Four leads of 4.5 mm run through the hollow drive shaft of a robot's forearm. The shaft spins at up to 2750 rpm and would wear through them, so something has to keep them off its bore.

Distances run rearward from a shoulder in the forearm's hub, in mm.
- The hub turns ±150° at up to 55 rpm, and the leads turn with it. Its seat is 18.12 in diameter and 8.5 long, and ends at the shoulder. Beyond that its bore is 16.6.
- The spinning bore is 20 in diameter, from 20 to 258.
- A fixed nylon bridge, 4 thick, has a hole of 18.5; its outer face is at 263.
- The leads twist as the forearm rolls, and are threaded through at assembly.
- No load but the leads. 300 a year.

The leads and the spinning bore leave a narrow ring to work in. Drawn aluminium tube of 18 × 1.5 mm fits it: 1 mm stays free all round inside the shaft, and the 15 mm bore is well above the 10.9 mm that four leads need side by side. They fill 36 % of it, so they can twist without jamming.

The tube turns with the hub, so the leads rub on it only as slowly as the forearm rolls, never at the shaft's speed. It is bonded into the hub's seat against the shoulder. At the rear it turns freely in the nylon bridge, with 0.25 mm of play on each side, less than its gap to the shaft.

It is 263 mm long and ends flush with the bridge. Both ends are faced and chamfered 0.8 mm inside, because a sawn edge would cut the leads where they bend. The outside stays as drawn.

The model, in OpenSCAD:

```openscad
// Guide tube. Keeps the wrist's leads off the fast roll shaft; it is bonded against a shoulder in the hub, and turns in the tail bridge.

$fn = 96;

LEAD_IN = 0.8;
HEAD_REAR = -44;
HEAD_FRONT = 153;
HUB_LONG = 33;
PLATE_THICK = 10;
BRIDGE_HIGH = 24;
GUIDE_D = 18;
GUIDE_WALL = 1.5;
GUIDE_END = HUB_LONG - 1;
GUIDE_BORE = GUIDE_D - 2 * GUIDE_WALL;
GUIDE_LONG = GUIDE_END + HEAD_FRONT - HEAD_REAR + PLATE_THICK + BRIDGE_HIGH;
GUIDE_PROFILE = [
    [GUIDE_BORE / 2 + LEAD_IN, 0],
    [GUIDE_BORE / 2, LEAD_IN],
    [GUIDE_BORE / 2, GUIDE_LONG - LEAD_IN],
    [GUIDE_BORE / 2 + LEAD_IN, GUIDE_LONG],
    [GUIDE_D / 2, GUIDE_LONG],
    [GUIDE_D / 2, 0]
];

rotate_extrude()
    polygon(GUIDE_PROFILE);
```
